The first link of a robot thumb needs a soft skin all round, because objects rest on it in a grasp; 500 are used a year in dry rooms. The link runs along z from a knuckle at z = 0 to a hinge along y at z = 37, and is 14.4 mm wide, reaching 6.85 mm toward the palm, where 45° bevels narrow it to 10.5 mm, and 6.6 mm toward the back, where they narrow it to 11 mm, or 8 mm over its 9 mm wide circuit boards, with two screw heads of 2.5 mm standing 0.9 mm proud of its sides at z = 28.75. A flexible boot is bonded round the skin's lower end, on an outline 19 mm wide that reaches 9.8 mm to the back and 8 mm to the palm, while at the upper end the next link folds by 90°, bends back by 20°, turns within 4.8 mm of its hinge, and laps over the skin.

A skin that goes on over a finished link and comes off for repair has to stretch, so this is one closed tube of silicone, compression moulded on a core shaped like the link. The rubber is stripped off the core, so pockets inside cost no slides.

The outside follows the boot's outline. That leaves about 2.2 mm of rubber at the sides, 1.15 toward the palm and 1 over the boards. Along the two edges of the link's palm face it thins to 0.7. Two small blind pockets catch the screw heads and hold the sleeve along the link without screws of its own.

It starts at z = 12.5, inside the boot. The upper end is hollowed at 5.3 mm radius about the hinge, which leaves 0.5 mm to the next link. On the palm side it falls away at 15°, and beyond 5.5 mm toward the palm at 55°, so that the folded link does not squeeze it. Its back and sides step in there by 1.65 and 1.2 mm to pass under the next link's cover.

CAD program (CadQuery, mm):

```python
"""Thumb sleeve."""

import math

import cadquery as cq

PROXIMAL = 37
CHEEK_OUT = 7.2
MOTOR_FACE = 6.45
MOTOR_SCREW_AT = 1.8
FRAME_PALM = 6.85
FRAME_BEVEL = 12.1
HALF_WIDTH, SKIN_BACK, SKIN_PALM, SEAM, FLANK_FOOT = 9.5, 9.8, -8, 3, -2.5
BACK_FULLNESS, PALM_FULLNESS, COVER_WALL = 2.4, 2.8, 1
LOBE_R, JOINT_GAP, RAKE = 4.8, 0.5, 48  # the lobe round a hinge, and the slant of the gap from it to the back
NOSE_BAND, NOSE_END, NOSE_SIDE, NOSE_TOP, NOSE_RAKE = 7.8, 5, 1.2, 1.65, 0.85  # the bevelled end that slips under the next cover
FLEX_WAY, FLEX_WAY_W = [(6, -3.4), (8.3, -3.4), (8.3, -2.15), (7.1, 0.45), (6, 0.45)], 4  # its inside is eased where the flex goes over the board's end
SCREW_HEAD_D = 2.5
SCREW_HEAD_H = 0.9
SLEEVE_FOOT = 12.5
DRAFT = math.tan(math.radians(1))
RAKE_SLOPE = math.tan(math.radians(RAKE))


def outline(*corners):
    """A closed wire through corners (u, v) or (u, v, radius)."""
    points, runs = [cq.Vector(*c[:2]) for c in corners], []
    for k, (corner, p) in enumerate(zip(corners, points)):
        if len(corner) == 2:
            runs.append([p])
            continue
        a, b = (points[k - 1] - p).normalized(), (points[(k + 1) % len(points)] - p).normalized()
        half = math.acos(a.dot(b)) / 2
        back = corner[2] / math.tan(half)
        runs.append([p + a * back, p + (a + b).normalized() * (corner[2] / math.sin(half) - corner[2]), p + b * back])
    edges = []
    for run, following in zip(runs, runs[1:] + runs[:1]):
        if len(run) == 3:
            edges.append(cq.Edge.makeThreePointArc(*run))
        if (following[0] - run[-1]).Length > 1e-6:
            edges.append(cq.Edge.makeLine(run[-1], following[0]))
    return cq.Wire.assembleEdges(edges)


def arch(half, foot, crown, fullness, count=10):
    """Evenly spaced points (x, y) of half a superellipse, which leans in from its feet for draft."""
    turns = [k * math.pi / 400 for k in range(401)]
    rise = [abs(math.sin(t)) ** (2 / fullness) if 0 < k < 400 else 0 for k, t in enumerate(turns)]
    fine = [
        cq.Vector(
            foot + (crown - foot) * r,
            -(half - DRAFT * abs(crown - foot) * r) * math.copysign(abs(math.cos(t)) ** (2 / fullness), math.cos(t)),
        )
        for t, r in zip(turns, rise)
    ]
    run = [0]
    for a, b in zip(fine, fine[1:]):
        run.append(run[-1] + (b - a).Length)
    points = [fine[0]]
    for k in range(1, count):
        s = run[-1] * k / count
        i = sum(r <= s for r in run) - 1
        points.append(fine[i] + (fine[i + 1] - fine[i]) * ((s - run[i]) / (run[i + 1] - run[i])))
    return points + [fine[-1]]


def arch_edge(points, z, slope=0):
    """The spline through an arch at height z, raked by slope from its feet."""
    step, way = (points[1] - points[0]).Length, math.copysign(1, points[1].x - points[0].x)
    ends = [cq.Vector(way * side, DRAFT, way * side * slope) * step for side in (1, -1)]
    return cq.Edge.makeSpline(
        [cq.Vector(p.x, p.y, z + slope * (p.x - points[0].x)) for p in points],
        tangents=ends,
        parameters=list(range(len(points))),
        scale=False,
    )


def finger_section(z, half, back, slope=0, fullness=BACK_FULLNESS, palm=SKIN_PALM, room=False):
    """A finger's outline: arched back, flat flanks, rounded palm side. A room inside a cover opens toward the palm instead."""
    foot = FLANK_FOOT - 6 * room
    waist = half + (1 if room else -1) * 0.6 * DRAFT * (SEAM - foot)
    flanks = [cq.Edge.makeLine(cq.Vector(SEAM, side * half, z), cq.Vector(foot, side * waist, z)) for side in (1, -1)]
    if room:
        under = cq.Edge.makeLine(cq.Vector(foot, -waist, z), cq.Vector(foot, waist, z))
    else:
        under = arch_edge(arch(waist, foot, palm, PALM_FULLNESS), z)
    return cq.Wire.assembleEdges([arch_edge(arch(half, SEAM, back, fullness), z, slope), flanks[0], under, flanks[1]])


def link_body(wall=0.0):
    """The skin of the thumb link, or with a wall the room under its cover."""
    past = 7 + bool(wall)
    nose = [(NOSE_BAND, NOSE_RAKE, 0, 0), (NOSE_END, RAKE_SLOPE, NOSE_SIDE, NOSE_TOP), (-past, 0, NOSE_SIDE, NOSE_TOP)]
    rows = [(-past, 0, 0, 0)] + [(PROXIMAL - z, slope, side, top) for z, slope, side, top in nose]
    ease = 0.8 if wall else 1
    sections = [
        finger_section(z, HALF_WIDTH - wall - ease * side, SKIN_BACK - wall - ease * top, slope, palm=SKIN_PALM + side, room=bool(wall))
        for z, slope, side, top in rows
    ]
    return cq.Workplane(obj=cq.Solid.makeLoft(sections, True))


def lobe_line(r):
    """Corners (x, z) of the gap at a hinge, from the back down the rake and round under the pivot."""
    x = r * math.tan(math.radians(RAKE / 2))
    return [(12, -r + (12 - x) * RAKE_SLOPE), (x, -r, r)]


def nose_line(length):
    """Corners (x, z) of a link's end that faces a lobe; it folds far, so it falls away to the palm."""
    r = LOBE_R + JOINT_GAP
    x = r * math.tan(math.radians(7.5))
    under = [(-x, -r, r), (-5.5, -r - (5.5 - x) * math.tan(math.radians(15)), 2), (-9, -11.5)]
    return [(c[0], length + c[1], *c[2:]) for c in lobe_line(r) + under]


def link_profile():
    """The side view to which the link's skin is trimmed."""
    side_view = outline(*nose_line(PROXIMAL), (-9, SLEEVE_FOOT), (12, SLEEVE_FOOT))
    return cq.Workplane("XZ").add(side_view.moved(cq.Location(cq.Plane.named("XZ")))).toPending()


def sleeve_room():
    """The thumb link's frame, boards, flex and screw heads, as the sleeve's core."""
    bevel = FRAME_BEVEL + 0.05
    side = [(-FRAME_PALM, bevel - FRAME_PALM), (CHEEK_OUT - bevel, CHEEK_OUT), (5, CHEEK_OUT), (9.5, 4)]
    frame = (
        cq.Workplane("XY")
        .polyline(side + [(x, -y) for x, y in reversed(side)])
        .close()
        .extrude(PROXIMAL + 7.5)
        .intersect(link_body(COVER_WALL))
    )
    flex_way = cq.Workplane("XZ", origin=(0, 0, PROXIMAL)).polyline(FLEX_WAY).close().extrude(-FLEX_WAY_W)
    screw_heads = (
        cq.Workplane("XZ", origin=(0, 0, PROXIMAL - MOTOR_FACE - MOTOR_SCREW_AT))
        .circle(SCREW_HEAD_D / 2 + 0.05)
        .extrude(CHEEK_OUT + SCREW_HEAD_H, both=True)
    )
    return frame.union(flex_way).union(screw_heads)


sleeve = link_body().intersect(link_profile().extrude(12, both=True)).cut(sleeve_room())

result = sleeve
```
